The platform's electronics, about 5 kg in all, need a housing on the frame between the legs: inside a 520 mm circle, at most 150 mm high. It carries mains, so it must be earthed.

Datum: centre of the underside, X forward.
- Frame: four M6 at (±127.3, ±127.3). Its spokes, 40 mm wide, run under the floor at 15°, 45°, 75°, 135°, 195°, 225°, 255° and 315° from X, counted toward the left.
- Chassis plate: six M4 posts at (−80, ±156), (20, ±156), (135, 45), (120, −156).
- Front, as Y and height: C14 inlet 78, 67; 60 mm fan 3, 73; 16 mm lamp 114, 99; 16 mm stop button 114, 69; M16 socket −65, 45.
- Back: 92 mm fan, height 82.
- Sides: three M25 glands each, at X 120, −10, −80, height 59. Left side also: switch 19 × 12.7 at X 55, height 100.
- Earth stud M4 at (160, 110).
- A screwed lid closes the top.

The fans clear 190 W. 30 a year.

Thirty a year with some seventy openings suits a laser, since openings cost no tooling. One blank of 2 mm DC01 steel gives the floor and eight walls, which fold up. Steel takes a pressed-in earth stud and powder coat well. The coat insulates, so the stud and a 14 mm circle of the floor's inside round it are masked before coating, and the earth lug sits on bare steel. Toothed washers under the four M6 heads bite through the coat and earth the frame.

The plan is a 360 mm square with cut corners, 456 mm across them, and 138 mm high. The four narrow corner walls take the lid's screws, 16 mm below the top, so the equipment walls stay free. Seams are left open by 0.4 mm, which saves welding.

Air enters through two fields of nine slots in the floor, and through an oval vent before the front fan. It leaves by thirteen slots in front of the back fan. The slots are 4 mm wide and the vent's gaps 5 mm, so fingers stay out. Floor holes of 8 mm let the M6 screws find the frame.

The model, in CadQuery:

```python
"""Box."""

import math
import cadquery as cq

SQUARE = ((1, 1), (-1, 1), (-1, -1), (1, -1))
BOX_BOLT_R = 180
BOX_A = 180
BOX_CORNER_A = 228
BOX_H = 138
SHEET_T, BEND_R, RELIEF, SEAM_GAP = 2, 2, 2, 0.4
LID_SCREW_DOWN = 16
VENT_OVAL, VENT_BAND, VENT_WEB, VENT_PLACE = (29, 21), 5, 3, (3, 73)
FAN_SQ = 60
FAN_HOLES = 25
EXHAUST_HOLES = 41.25
EXHAUST_Z = 82
GRILLE_R = 44
SLOT_W, SLOT_PITCH, GRILLE_SLOTS = 4, 6.5, 13
INTAKE_R, INTAKE_ANGLES, INTAKE_L, INTAKE_SLOTS = 120, (-15, -75), 50, 9  # air inlets in the floor, between the spokes and under the chassis
INLET_PLACE, INLET_CUT, INLET_SCREW = (78, 67), (20.5, 28.5), 20  # IEC 60320 C14, screws 40 apart
LAMP_PLACE, STOP_PLACE = (114, 99), (114, 69)
PANEL_THREAD = 16
DESK_PLACE, ROCKER_PLACE, ROCKER_CUT = (-65, 45), (-55, 100), (19, 12.7)  # the mains switch is in the left wall, whose own x runs backward
GLAND_Z = 59
GLAND_THREAD = 25
GLANDS = ((-10, -1), (120, -1), (120, 1), (-10, 1), (-80, 1), (-80, -1))  # place along the wall and side, leg by leg
EARTH_PLACE = (160, 110)
CHASSIS_POSTS = ((-80, 156), (-80, -156), (20, 156), (20, -156), (135, 45), (120, -156))


def corners(x, y=None):
    return [(a * x, b * (x if y is None else y)) for a, b in SQUARE]


BEND_OUT = BEND_R + SHEET_T


def octagon(inset):
    """Corners of the box's plan, inset from its outside."""
    a, b = BOX_A - inset, (BOX_CORNER_A - inset) * math.sqrt(2) - (BOX_A - inset)
    return [(a, -b), (a, b), (b, a), (-b, a), (-a, b), (-a, -b), (-b, -a), (b, -a)]


def side_length(k, inset):
    return math.dist(octagon(inset)[k], octagon(inset)[(k + 1) % 8])


def wall(k):
    """Outer face of wall k, counted from the panel: x along it, y up, z outward."""
    face = cq.Plane(origin=(BOX_CORNER_A if k % 2 else BOX_A, 0, 0), xDir=(0, 1, 0), normal=(1, 0, 0))
    return cq.Location((0, 0, 0), (0, 0, 1), 45 * k) * cq.Location(face)


def flange(width, height):
    """A flange with its bend, drawn on a wall's outer face."""
    s = math.sqrt(0.5)
    return (
        cq.Workplane("YZ")
        .moveTo(height, 0)
        .lineTo(BEND_OUT, 0)
        .threePointArc((BEND_OUT - BEND_OUT * s, -BEND_OUT + BEND_OUT * s), (0, -BEND_OUT))
        .lineTo(SHEET_T, -BEND_OUT)
        .threePointArc((BEND_OUT - BEND_R * s, -BEND_OUT + BEND_R * s), (BEND_OUT, -SHEET_T))
        .lineTo(height, -SHEET_T)
        .close()
        .extrude(width / 2, both=True)
    )


PANEL_HOLE, GLAND_HOLE, LID_SCREW_HOLE, BOX_BOLT_HOLE = PANEL_THREAD + 0.3, GLAND_THREAD + 0.3, 5, 8
CLINCH_HOLE, STANDOFF_HOLE = {3: 4.2, 4: 5.4}, {3: 4.2, 4: 7.1}
WALL_H = BOX_H - SHEET_T
BOX_BOLTS = corners(BOX_BOLT_R / math.sqrt(2))
FAN_STUDS = [(VENT_PLACE[0] + x, VENT_PLACE[1] + y) for x, y in corners(FAN_HOLES)]
EXHAUST_STUDS = [(x, EXHAUST_Z + y) for x, y in corners(EXHAUST_HOLES)]
INLET_SCREWS = [(INLET_PLACE[0], INLET_PLACE[1] + side * INLET_SCREW) for side in (-1, 1)]


def wall_sheet(k):
    """Wall k above its bend, with its openings."""
    height = BOX_H if k % 2 else WALL_H
    bottom = BEND_OUT + RELIEF
    sheet = (
        cq.Workplane("XY")
        .moveTo(0, (bottom + height) / 2)
        .rect(side_length(k, SHEET_T) - SEAM_GAP, height - bottom)
        .extrude(-SHEET_T)
    )
    if k % 2:
        sheet = sheet.pushPoints([(0, BOX_H - LID_SCREW_DOWN)]).circle(LID_SCREW_HOLE / 2).cutThruAll()
    elif k == 0:
        vent = (
            cq.Sketch()
            .ellipse(*VENT_OVAL)
            .ellipse(*(r - VENT_BAND for r in VENT_OVAL), mode="s")
            .rect(FAN_SQ * 2, VENT_WEB, angle=45, mode="s")
            .rect(FAN_SQ * 2, VENT_WEB, angle=-45, mode="s")
        )
        sheet = sheet.cut(cq.Workplane("XY").placeSketch(vent).extrude(-SHEET_T).translate((*VENT_PLACE, 0)))
        for places, d in ((FAN_STUDS, 3), (INLET_SCREWS, CLINCH_HOLE[3]), ((LAMP_PLACE, STOP_PLACE, DESK_PLACE), PANEL_HOLE)):
            sheet = sheet.pushPoints(places).circle(d / 2).cutThruAll()
        sheet = sheet.pushPoints([INLET_PLACE]).rect(*INLET_CUT).cutThruAll()
    elif k == 4:
        for x in ((n - (GRILLE_SLOTS - 1) / 2) * SLOT_PITCH for n in range(GRILLE_SLOTS)):
            length = 2 * round(math.sqrt(GRILLE_R**2 - x**2))
            sheet = sheet.pushPoints([(x, EXHAUST_Z)]).slot2D(length, SLOT_W, 90).cutThruAll()
        sheet = sheet.pushPoints(EXHAUST_STUDS).circle(3 / 2).cutThruAll()
    else:
        glands = [(-side * x, GLAND_Z) for x, side in GLANDS if side == (1 if k == 2 else -1)]
        sheet = sheet.pushPoints(glands).circle(GLAND_HOLE / 2).cutThruAll()
        if k == 2:
            sheet = sheet.pushPoints([ROCKER_PLACE]).rect(*ROCKER_CUT).cutThruAll()
    return sheet


def box_floor():
    floor = cq.Workplane("XY").polyline(octagon(BEND_OUT)).close().extrude(SHEET_T)
    for places, d in ((BOX_BOLTS, BOX_BOLT_HOLE), (CHASSIS_POSTS, STANDOFF_HOLE[4]), ([EARTH_PLACE], 4)):
        floor = floor.pushPoints(places).circle(d / 2).cutThruAll()
    intake = (
        cq.Workplane("XY", origin=(INTAKE_R, 0, 0))
        .rarray(SLOT_PITCH, SLOT_PITCH, 1, INTAKE_SLOTS)
        .slot2D(INTAKE_L, SLOT_W)
        .extrude(SHEET_T)
    )
    for angle in INTAKE_ANGLES:
        floor = floor.cut(intake.rotate((0, 0, 0), (0, 0, 1), angle))
    return floor


def make_box():
    box = box_floor()
    for k in range(8):
        bend = flange(side_length(k, BEND_OUT) - 2 * RELIEF, BEND_OUT + RELIEF)
        side = bend.union(wall_sheet(k))
        box = box.union(cq.Workplane(obj=side.val().moved(wall(k))))
    return box


result = make_box()
```
